A servo motor's shaft: 7.95 N m peak, up to 4500 rpm, 686 N radially 25 mm ahead of the mounting face and 196 N along it. Stations are from that face, plus rearward.

- Output: 24 h6, plain, from −45 to −5, with a centre hole.
- Oil seal: 30 mm lip, between −1.5 and 5.5.
- Front bearing: 30 × 62 × 16, from 7.7 to 23.7; it locates the shaft both ways, with a DIN 471 circlip in front.
- Two magnet rings, bore 33.1, from 39 to 85, glued at 150 °C, with a 4 mm brass ring of 33 mm bore at each end.
- Rear bearing: 17 × 40 × 12, from 94.7.
- Encoder coupling: a tongue 2 mm wide, 0.8 mm off centre, at the end at 110.4; its collar has a 10.8 mm bore.

The stator's bore is 41 mm and everything from the magnets back must pass through it. 8,000 a year.

C45 turns well, and takes induction hardening under the seal's lip, where a soft land would wear. The fits are then ground.

Diameters step up from both ends to a 35.6 mm collar. Its front face is the front bearing's shoulder, its rear face the stop for the rings and magnets. The magnets' core is 32.95 mm; at 150 °C it grows by 0.05 mm and stays clear of the brittle rings. The bearing seats are 0.01 mm over size for a press fit. A 22 mm neck gives the rear bearing its shoulder.

Bending stays near 10 MPa, at the output's shoulder (686 N × 20 mm on 23.8 mm) as under the front bearing, so the given sizes decide, not strength.

Run-out grooves at the shoulders let the wheel grind right up to them; the output's groove takes 3.2 mm of its full diameter. The 10 mm stub carries a slot 2 mm wide and 2.5 mm deep, 0.8 mm off centre. Centres in both ends hold it for grinding.

The part in build123d (millimetres):

```python
"""Shaft."""

import math
from build123d import *

LEAD_IN, REGISTER_EDGE = 0.5, 0.3
SHAFT_D, SHAFT_END, SHAFT_USABLE, CENTRE_D = 23.99, 45, 40, 4.5  # 24 h6
LAND_D = 29.98  # 30 h7, under the oil seal
FRONT_BEARING, FRONT_BEARING_AT = (30, 62, 16), 7.7  # 6206
REAR_BEARING, REAR_BEARING_AT = (17, 40, 12), 94.7  # 6203, which passes through the stator
SEAT_TIGHT = 0.01
CLIP = dict(groove=28.6, slot=1.6, t=1.5, back=3.5, lug=5, lug_w=4, gap=4.2, hole=2)  # DIN 471
COLLAR_D, NECK_D, STUB_D, STUB_END_AT = 35.6, 22, 10, 110.4
RELIEF_W, RELIEF = 1.6, 0.2
CORE_D = 33
CORE_PLAY = 0.05
RING_L = 4
SHEETS = 92
SHEET_T = 0.5
STACK_AT = 39
STACK_L = SHEETS * SHEET_T
TONGUE_W = 2
TONGUE_OFF = 0.8
DRIVE_SLOT = 2.5
STACK_END_AT = STACK_AT + STACK_L
COLLAR_AT = FRONT_BEARING_AT + FRONT_BEARING[2]
WAVE_AT = REAR_BEARING_AT + REAR_BEARING[2]
DOWN = (Align.CENTER, Align.CENTER, Align.MAX)
FLIP = Rot(0, 180, 0)


def profile(points, plane=Plane.XZ):
    """A closed outline; a point's third number rounds that corner."""
    with BuildSketch(plane) as sketch:
        Polygon(*[p[:2] for p in points], align=None)
        for x, y, *radius in points:
            if radius:
                fillet(sketch.vertices().sort_by_distance((x, y, 0))[0], radius[0])
    return sketch.sketch


def bore(d, depth):
    """A plain hole, down from z = 0."""
    return Solid.make_cylinder(d / 2, depth, Plane((0, 0, -depth)))


def shaft_points(stock=0):
    """The outline from the output end to the encoder end, without grooves; stock lies on what is ground."""
    out, land, core, stub = SHAFT_D / 2 + stock, LAND_D / 2 + stock, (CORE_D - CORE_PLAY) / 2 + stock, STUB_D / 2
    front, rear = (FRONT_BEARING[0] + SEAT_TIGHT) / 2 + stock, (REAR_BEARING[0] + SEAT_TIGHT) / 2 + stock
    shoulder, core_end = SHAFT_USABLE - SHAFT_END, STACK_END_AT + RING_L + LEAD_IN
    return [(out - stock - 1, -SHAFT_END), (out, 1 + stock - SHAFT_END), (out, shoulder), (land - stock - 0.8, shoulder), (land, shoulder + 1.2 + 1.5 * stock),
            (land, FRONT_BEARING_AT - CLIP["slot"]), (front, FRONT_BEARING_AT), (front, COLLAR_AT), (COLLAR_D / 2, COLLAR_AT),
            (COLLAR_D / 2, STACK_AT - RING_L), (core, STACK_AT - RING_L), (core, core_end - LEAD_IN - stock), (core - stock - LEAD_IN, core_end), (NECK_D / 2, core_end),
            (NECK_D / 2, REAR_BEARING_AT), (rear, REAR_BEARING_AT), (rear, WAVE_AT - stock), (rear - stock - LEAD_IN, WAVE_AT + LEAD_IN), (stub, WAVE_AT + LEAD_IN),
            (stub, STUB_END_AT - REGISTER_EDGE), (stub - REGISTER_EDGE, STUB_END_AT)]


SHAFT_GROOVES = [(SHAFT_USABLE - SHAFT_END - 2 * RELIEF_W, 2 * RELIEF_W, SHAFT_D - RELIEF), (FRONT_BEARING_AT - CLIP["slot"], CLIP["slot"], CLIP["groove"]),
                 (COLLAR_AT - RELIEF_W, RELIEF_W, FRONT_BEARING[0] - 2 * RELIEF), (STACK_AT - RING_L, RELIEF_W, CORE_D - 2 * RELIEF),
                 (REAR_BEARING_AT, RELIEF_W, REAR_BEARING[0] - 2 * RELIEF)]
CENTRE_PILOT, CENTRE_DEPTH, STUB_CENTRE_D = 2, 5, 5


def drive_slot():
    """The slot across a shaft's end that takes a tongue of the coupling, down from z = 0."""
    return Solid.make_box(2 * STUB_D, TONGUE_W, DRIVE_SLOT, Plane((-STUB_D, TONGUE_OFF - TONGUE_W / 2, -DRIVE_SLOT)))


with BuildPart() as shaft:
    revolve(profile([(0, -SHAFT_END), *shaft_points(), (0, STUB_END_AT)]), axis=Axis.Z)
    for station, width, d in SHAFT_GROOVES:
        revolve(profile([(d / 2, station), (COLLAR_D, station), (COLLAR_D, station + width), (d / 2, station + width)]), axis=Axis.Z, mode=Mode.SUBTRACT)
    for end, d in ((Pos(0, 0, -SHAFT_END) * FLIP, CENTRE_D), (Pos(0, 0, STUB_END_AT), STUB_CENTRE_D)):
        with Locations(end):
            add(bore(CENTRE_PILOT, CENTRE_DEPTH), mode=Mode.SUBTRACT)
            Cone(0, d / 2, d / 2 / math.tan(math.radians(30)), align=DOWN, mode=Mode.SUBTRACT)  # 60 degree centre
    with Locations((0, 0, STUB_END_AT)):
        add(drive_slot(), mode=Mode.SUBTRACT)

result = shaft.part
```
